This roof closes the 38 mm deep body of a six-rotor spray drone and, with the floor plate, holds six arms at 0, 60 to 300°, each lifting 80 N at 700 mm from the centre. From that centre, with x along the first arm, M3 screws come at radii 140 and 188, 20 either side of each arm; at radius 173 midway between arms; at (±74, ±24), (±123, ±104), (±36 and ±70, 69 and -89); and three, 120° apart, on an 11.5 radius round (0, 130), the first toward +y. Two 15 x 30 battery sockets sit at (-128, ±50) with M3 screws 20 either side along y, a grommet for a 5 mm hole at (28, 138), and side walls push up 12 x 1.5 tabs with 1.1 root radii, 181 out and 45 either side; hands must reach electronics below (0, -10), spray falls on it, and 150 are needed yearly.

Each arm is held at radii 140 and 188, so 80 N at 700 mm becomes 933 N up at the outer screws and 853 N down at the inner ones, shared with the floor. I want a thin, strong sheet: 7075-T6, 1.5 mm, laser cut because 150 a year pays for no tool, then anodised against spray.

The outline is a hexagon 370 mm across flats. Its corners are cut 203 mm from the centre, which leaves about 12 mm from the outer clamp screws to the nearest edge. The access opening is 124 x 108 mm, which leaves room for a gasket inside the screws at x = ±74; its 15 mm corner radii spread the stress. Tab slots are 14.7 x 1.9 mm, because the tabs' root radii rise into the plate and make them wider there. M3 holes are 3.4 mm, so that parts on two plates still line up.

The model, in build123d:

```python
"""Top plate."""

import math
from build123d import *

CLEAR = {3: 3.4, 4: 4.5, 5: 5.5, 6: 6.6}
ARMS = 6
ARM_ANGLES = [360 / ARMS * k for k in range(ARMS)]
SIDE_ANGLES = [a + 180 / ARMS for a in ARM_ANGLES]
PLATE_T = 1.5
PLATE_APOTHEM = 185
PLATE_CORNER = 203
STRIP_R = 181
TAB_AT = 45
TAB_SLOT = (14.7, 1.9)
SPACER_R = 173
PILLAR_INBOARD = 15
CLAMP_RADII = (140, 188)
CLAMP_SCREW_AT = 20
HATCH_OPENING, HATCH_SCREW_AT = (124, 108, 15), (74, 24)  # under the packs
ROOF_GROMMET, ROOF_GROMMET_SIZES = (28, 138), (5, 3, 8, 1.5)  # hole, bore, flange and lip; it closes round the antenna's lead
LEG_X = 138
LEG_Y = 104
PACK_SIZE, PACK_Y, PACK_GAP = (174, 82, 60), -10, 1
PACKS_W = 2 * PACK_SIZE[1] + PACK_GAP
STRAP_X = 53
LOOP_SIZE = (41, 7, 5)
LOOP_SCREW_AT = 17
LOOP_Y = (PACKS_W - LOOP_SIZE[1]) / 2
INLET_AT = (-128, 50)
INLET_BODY = (15, 30)
INLET_SCREW_AT = 20
INLET_CUT_OUT = (INLET_BODY[0] + 0.4, INLET_BODY[1] + 0.4, 2)
MAST_Y = 130
MAST_SCREW_R = 11.5


def polar(radius, angle, across=0):
    """A point at a radius and angle, moved anticlockwise across that line."""
    c, s = math.cos(math.radians(angle)), math.sin(math.radians(angle))
    return (radius * c - across * s, radius * s + across * c)


def plate_outline():
    """The hexagon with the holes and slots that both plates have."""
    with BuildSketch() as outline:
        RegularPolygon(PLATE_APOTHEM, ARMS, major_radius=False)
        RegularPolygon(PLATE_CORNER, ARMS, major_radius=False, rotation=180 / ARMS, mode=Mode.INTERSECT)
        fillet(outline.vertices(), 5)
        with Locations(*frame_screws()):
            Circle(CLEAR[3] / 2, mode=Mode.SUBTRACT)
        with Locations(*[Location(polar(STRIP_R, a, s), a + 90) for a in SIDE_ANGLES for s in (-TAB_AT, TAB_AT)]):
            SlotOverall(*TAB_SLOT, mode=Mode.SUBTRACT)
    return outline.sketch


def clamp_screws():
    return [polar(r, a, s) for a in ARM_ANGLES for r in CLAMP_RADII for s in (-CLAMP_SCREW_AT, CLAMP_SCREW_AT)]


def hatch_screws():
    return corners(*HATCH_SCREW_AT)


def spacer_places():
    return [polar(SPACER_R, a) for a in SIDE_ANGLES] + hatch_screws()


def frame_screws():
    return clamp_screws() + spacer_places()


def corners(x, y):
    return [(x, -y), (x, y), (-x, y), (-x, -y)]


def leg_pillars():
    return corners(LEG_X - PILLAR_INBOARD, LEG_Y)


def inlet_places():
    return [(INLET_AT[0], s * INLET_AT[1]) for s in (-1, 1)]


def mast_screws():
    return [polar(MAST_SCREW_R, 90 + 120 * k) for k in range(3)]


def strap_loops():
    return [(x, PACK_Y + y) for x, y in corners(STRAP_X, LOOP_Y)]


def loop_screws():
    return [(x + s * LOOP_SCREW_AT, y) for x, y in strap_loops() for s in (-1, 1)]


def roof_screws():
    """Under the mast's base and the two battery sockets."""
    return [(x, MAST_Y + y) for x, y in mast_screws()] + [(x, y + s * INLET_SCREW_AT) for x, y in inlet_places() for s in (-1, 1)]


with BuildPart() as plate:
    with BuildSketch():
        add(plate_outline())
        with Locations(*roof_screws(), *loop_screws(), *leg_pillars()):
            Circle(CLEAR[3] / 2, mode=Mode.SUBTRACT)
        with Locations((0, PACK_Y)):
            RectangleRounded(*HATCH_OPENING, mode=Mode.SUBTRACT)
        with Locations(*inlet_places()):
            RectangleRounded(*INLET_CUT_OUT, mode=Mode.SUBTRACT)
        with Locations(ROOF_GROMMET):
            Circle(ROOF_GROMMET_SIZES[0] / 2, mode=Mode.SUBTRACT)
    extrude(amount=PLATE_T)

result = plate.part
```
